- This piece closes the top of a drone's round hub and frames the battery hatch. It carries the lid's hinge and takes the lid's locking screw.
- Datum: hub centre; z = 0 at the top edge of the hub's skin, whose outside radius is 156.6 and wall 1 mm, leaning in 3° downward.
- A battery of 176 × 134 mm must pass through.
- Lid seal: a foam ring from radius 129 to 136, lying flat at z = 7. Squeezed, it pushes back with about 60 N in all.
- Hinge at the rear: a lid tab 11 mm wide on a 4 mm pin along x, at y = 147, z = 26.
- Lock at the front: an M4 screw runs in a thread in the lid and comes inward at z = 19. Its plain 4 mm tip must find its seat at y = -125.5 and goes 4 mm into it, as a bolt.
- A frame plate lies below, with its top at z = -8.5 and an M3 thread at (0, -112).
- Rain must not run into the hatch. 120 are needed a year.

Hinge lugs, a rain edge, a lock post and a lip that laps into the skin point in different directions. A mould would need several slides, which 120 a year don't repay, so I sinter the piece in PA12 as one.

The shell is 1.5 mm thick. A lip 8 mm deep enters the skin with 0.4 mm of room for sealant. The flat at z = 7 carries the foam, and inside it a wall rises another 6 mm, so water that passes the seal still meets a dam. The hatch is 246 mm across; the battery's diagonal is 221.

Two lugs, 4 mm thick and 12 mm apart, take the hinge tab. The front post is 12 × 5 mm and runs down to a foot screwed to the frame plate, so the metal helps the thin rim to take the lock's pull. Its 4.5 mm hole is countersunk to lead the screw in.

CAD program (build123d, mm):

```python
"""Hub shoulder. The hatch's rim, whose lip laps into the hub's skin. z = 0 is the skin's top edge."""

import math
from build123d import *

ARMS = 6
HUB_Z = 366
ARM_Z = 430
CLEAR = {2.2: 2.5, 2.5: 2.9, 2.9: 3.2, 3: 3.4, 4: 4.5}  # clearance holes
SPRING_PIN_D = 4  # ISO 13337
BOND_LINE = 0.1
EDGE = 0.5  # lead-in chamfers


def tan(degrees):
    return math.tan(math.radians(degrees))


HUB_R = 155
HUB_H = 94
HUB_LEAN = 3
HUB_WALL = 1
AXIS_Z = ARM_Z - HUB_Z
RIM_H, RIM_FLAT_R, HATCH_R, COAMING_H = 7, 138, 123, 6
SHOULDER_WALL, LAP_H, LAP_PLAY = 1.5, 8, 0.4
HINGE_Y, HINGE_Z, HINGE_R, HINGE_TAB, HINGE_W = 147, 26, 4.5, 11, 20
LOCK_Z = 19
LOCK_POST, LOCK_POST_SIZE, LOCK_LEAD_IN, LOCK_BOSS_D = 125.5, (12, 5), 1, 11
LOCK_FOOT, LOCK_FOOT_T = (0, -112), 2.5  # the post is screwed to the frame plate
FRAME_GAP = 40
TIE_T = 1.5
TIE_Z = AXIS_Z + FRAME_GAP / 2
HUB_PLANE = Plane.XZ.rotated((0, 0, 180 / ARMS))


def hub_radius(z):
    return HUB_R + (z - AXIS_Z) * tan(HUB_LEAN)


edge, top, foot = hub_radius(HUB_H), RIM_H + COAMING_H, TIE_Z + TIE_T - HUB_H
lip = [(hub_radius(HUB_H + z) - HUB_WALL - LAP_PLAY, z) for z in (BOND_LINE, -LAP_H)]
under, cheek = (lip[0][0] - SHOULDER_WALL, EDGE), (HINGE_W - HINGE_TAB) / 2 - EDGE
with BuildPart() as shoulder:
    with BuildSketch(HUB_PLANE):
        with BuildLine():
            outside = TangentArc((RIM_FLAT_R, RIM_H), (edge, EDGE), tangent=(1, 0))
            inside = TangentArc((RIM_FLAT_R, RIM_H - SHOULDER_WALL), under, tangent=(1, 0))
            Polyline(outside @ 1, (edge, BOND_LINE), lip[0], (lip[1][0], 1 - LAP_H), (lip[1][0] - EDGE, -LAP_H), (lip[1][0] - SHOULDER_WALL, -LAP_H), under)
            Polyline(outside @ 0, (HATCH_R + SHOULDER_WALL, RIM_H), (HATCH_R + SHOULDER_WALL, top), (HATCH_R, top), (HATCH_R, RIM_H - SHOULDER_WALL), inside @ 0)
        make_face()
    revolve()
    with BuildSketch(Plane.YZ.offset(-HINGE_W / 2), Plane.YZ.offset(HINGE_W / 2 - cheek)):  # hinge lugs
        Polygon((HINGE_Y - HINGE_R, RIM_H - 1), (HINGE_Y + HINGE_R, RIM_H - 4.5), (HINGE_Y + HINGE_R, HINGE_Z), (HINGE_Y - HINGE_R, HINGE_Z), align=None)
        with Locations((HINGE_Y, HINGE_Z)):
            Circle(HINGE_R)
            Circle(SPRING_PIN_D / 2, mode=Mode.SUBTRACT)
    extrude(amount=cheek)
    with BuildSketch(Plane.YZ) as post:  # for the lid's screw
        with Locations((-LOCK_POST, foot)):
            Rectangle(LOCK_POST_SIZE[1], LOCK_Z + LOCK_BOSS_D / 2 - foot, align=Align.MIN)
            Rectangle(LOCK_POST + LOCK_FOOT[1] + 5, LOCK_FOOT_T, align=Align.MIN)
        chamfer(post.vertices().group_by(Axis.Y)[-1], LOCK_LEAD_IN)
    extrude(amount=LOCK_POST_SIZE[0] / 2, both=True)
    with Locations(LOCK_FOOT):
        Hole(CLEAR[3] / 2)
    with Locations(Plane.XZ.offset(LOCK_POST)), Locations((0, LOCK_Z)):
        CounterSinkHole(CLEAR[4] / 2, CLEAR[4] / 2 + LOCK_LEAD_IN, LOCK_POST_SIZE[1], 90)

result = shoulder.part
```
